This post leads 258 A out of a lead-acid cell and takes 12 N·m from the terminal bolt. Heights are from its foot. A lead strap is cast round the lowest 6 mm, in a mould that then lifts off over the whole post. From 49 to 139 mm a plastic jacket, moulded on before the strap is cast, fills whatever outline the post has; it is 32 mm across, above 114 mm only 29 mm, and two O-ring grooves at 102 and 109 mm cut it down to 27.1 mm. Acid tends to creep up between jacket and post. At the top sits a threaded brass insert: an 18 mm head above 143 mm, and below it a knurled 16 mm shank, 17 mm long, with a groove 13 mm across. A cover leaves 25.5 mm of width above 140 mm. Each year takes 40,000.

Lead with 3% antimony stands the acid and fuses with the strap. The post is gravity die cast round the insert, so the metal locks into knurl and groove. It is cast foot upward, with the riser on the foot.

The foot is 32.5 mm across, slightly more than the jacket, so the strap's mould passes the jacket without scraping it. Above, the stem is 26 mm, which leaves 3 mm of plastic round it, and 1.5 mm where the jacket is narrower. Four ring grooves, 1 mm deep, give the jacket a grip and hinder creeping acid.

Behind the O-rings a wider groove, 15.5 mm at its mouth, takes the stem to 24 mm. The plastic there is 1.55 mm thick; on the full stem it would be 0.55 mm.

The 24 mm section carries 0.6 A/mm², and the bolt's torque gives 16T/πd³ = 4.4 MPa of shear. The shoulders slope for the split die.

CAD program (FreeCAD, mm):

```python
"""Post. Cast round the insert; its shoulders slope for the split die. Origin 129 mm above the foot, level with the top of the cell's lid."""

import math

import FreeCAD as App
import Part
from FreeCAD import Vector

LID_Z = 646
STACK_Z = 36
PLATE_H = 440
LUG_H = 41
POLE_Z = 671
STRAP_Z = STACK_Z + PLATE_H + LUG_H
POST_D, SHOULDER_D, SHOULDER_Z, RING_Z = 32.5, 30, 566, 560  # a little over the jacket, so that the strap's die lifts off
STEM_D, POST_TOP_D, POST_TOP_Z, SLOPE = 26, 24, 660, 0.5
JACKET_TOP_Z = 656
KEYS_Z, KEY_D, KEY_W, KEY_FLANK = (580, 590, 600, 610), 24, 4, 20  # ring grooves against creeping acid
SEALS_Z = (619, 626)
GLAND_W = 4.5
INSERT_D, INSERT_L = 18, 28  # its face takes a cable lug M8 (DIN 46235)
KNURL_D, ANCHOR_D, ANCHOR_W, ANCHOR_AT = 16, 13, 3, 19


def groove(d, z, width):
    """Corners of a ring groove in the diameter d, from the bottom up."""
    depth = (STEM_D - KEY_D) / 2
    floor = width / 2 - depth * math.tan(math.radians(KEY_FLANK))
    return [(d / 2, z - width / 2), (d / 2 - depth, z - floor),
            (d / 2 - depth, z + floor), (d / 2, z + width / 2)]


outline = [(0, STRAP_Z), (POST_D / 2, STRAP_Z)]
outline += groove(POST_D, RING_Z, KEY_W)
outline += [(POST_D / 2, SHOULDER_Z - SLOPE), (SHOULDER_D / 2, SHOULDER_Z), (STEM_D / 2, SHOULDER_Z + SLOPE)]
for z in KEYS_Z:
    outline += groove(STEM_D, z, KEY_W)
outline += groove(STEM_D, sum(SEALS_Z) / 2, SEALS_Z[1] - SEALS_Z[0] + GLAND_W + KEY_W)
outline += [(STEM_D / 2, JACKET_TOP_Z), (POST_TOP_D / 2, JACKET_TOP_Z + SLOPE),
            (POST_TOP_D / 2, POST_TOP_Z - SLOPE), (INSERT_D / 2, POST_TOP_Z)]

# the seat of the insert's shank, from the top down
anchor_z = POLE_Z - ANCHOR_AT
outline += [(KNURL_D / 2, POST_TOP_Z), (KNURL_D / 2, anchor_z),
            (ANCHOR_D / 2, anchor_z), (ANCHOR_D / 2, anchor_z - ANCHOR_W),
            (KNURL_D / 2, anchor_z - ANCHOR_W), (KNURL_D / 2, POLE_Z - INSERT_L), (0, POLE_Z - INSERT_L)]

points = [Vector(r, 0, z - LID_Z) for r, z in outline]
profile = Part.Face(Part.makePolygon(points + points[:1]))
post = profile.revolve(Vector(0, 0, 0), Vector(0, 0, 1), 360)

result = post
Part.show(result)
```
